A damper hangs in the frame of a prosthetic knee on two short pivots, one from each side. Distances are from the frame's middle plane.

- Frame wall: cast aluminium from 16 to 24.5 mm, with a flat of 17 mm diameter on its outside. It can take a hole of up to 10 mm.
- Damper: its boss ends at 15.3 mm, and holds a lined bush of 8 mm bore from there inward to 9.3 mm. The damper swings a little at every step, and about 12 degrees at most.
- The pivots also keep the damper central, with little side play.
- Load: 4.07 kN across each pivot at worst.
- They are fitted from outside once the damper is in place, and can be taken out for service. They may stand out 4 mm from the flat.
- 6,000 a year, two in each leg.

The pivot is a short cantilever, so its root decides. The journal reaches inward to 9.7 mm, and the bush bears on it from 15.1 mm, behind the bevel that its mouth still needs, so the load acts in the middle of these 5.4 mm, 3 mm from the shoulder: 4,070 N x 3 mm / 49.5 mm³ = 247 MPa on the 7.96 mm journal. Tempered 42CrMo4 bar yields at about 750. The journal is hard-chromed, as it rocks in the bush. It meets the shoulder in a radius of 0.2 mm, which by the usual charts for stepped shafts raises the stress there about 2.3 times, to 570 MPa. A corner as sharp as the tool leaves it, say 0.05 mm, would raise it about three times, to the yield, and a load that keeps returning could start a crack there. The damper's designer is asked for a bevel of 0.2 mm at the mouth of the bush's bore, as its edge would otherwise ride on the radius. That still leaves the shoulder a ring 0.2 mm wide to meet the bush's end.

An M10 x 1 thread fills the frame's wall. The 16 mm head is pulled against the outside flat, so that head and thread together resist the tilt and the soft casting's thread is not left alone.

The thread ends in a shoulder at 15.4 mm, 0.1 mm from the damper's boss. The two pins thus set the damper's side play, whatever the cast wall measures. The head is domed, stands out 3 mm and has a 5 mm hexagon socket. Journal and thread are turned in one chucking, which keeps them in line.

The model, in CadQuery:

```python
"""Trunnion pin. z runs inward from the frame's outside flat, which lies 24.5 mm from the middle plane."""

import math

import cadquery as cq

RELIEF = 1.2  # width of the groove at the end of a turned thread
TRUNNION_OUT = 24.5
BOSS_HALF = 15.3
TRUNNION_D = 8
TRUNNION_THREAD = 10
TRUNNION_HEAD = 16
TRUNNION_L = 14.8
TRUNNION_ROOT = 0.2  # radius between journal and shoulder; the bush's bore needs a bevel to clear it
TRUNNION_SHOULDER = TRUNNION_OUT - BOSS_HALF - 0.1  # the pins, not the cast wall, locate the cylinder


def outline(points):
    """A polygon; a third number at a corner rounds it."""
    corners = [p[:2] for p in points]
    sketch = cq.Sketch().polygon(corners + corners[:1])
    for p in points:
        if len(p) > 2:
            nearest = cq.selectors.NearestToPointSelector((p[0], p[1], 0))
            sketch = sketch.reset().vertices(nearest).fillet(p[2])
    return sketch.reset()


def turned(points):
    """Revolves a half section of (radius, z) about z."""
    return cq.Workplane("XZ").placeSketch(outline(points)).revolve(360, (0, 0, 0), (0, 1, 0))


r, thread, head, wall = TRUNNION_D / 2 - 0.02, TRUNNION_THREAD / 2, TRUNNION_HEAD / 2, TRUNNION_SHOULDER
pin = turned([(0, -3), (4.5, -3, 4), (head, -1), (head, 0), (thread - 0.7, 0), (thread - 0.7, RELIEF), (thread, RELIEF), (thread, wall - 0.6), (thread - 0.6, wall), (r, wall, TRUNNION_ROOT),
              (r, TRUNNION_L - 0.5), (r - 0.5, TRUNNION_L), (0, TRUNNION_L)])
mouth = cq.Workplane("XY", origin=(0, 0, -3))
key_socket = mouth.polygon(6, 5 / math.cos(math.pi / 6)).extrude(3.5)
hole = mouth.circle(5 / 2).extrude(4.2)

result = pin.cut(key_socket).cut(hole)
```
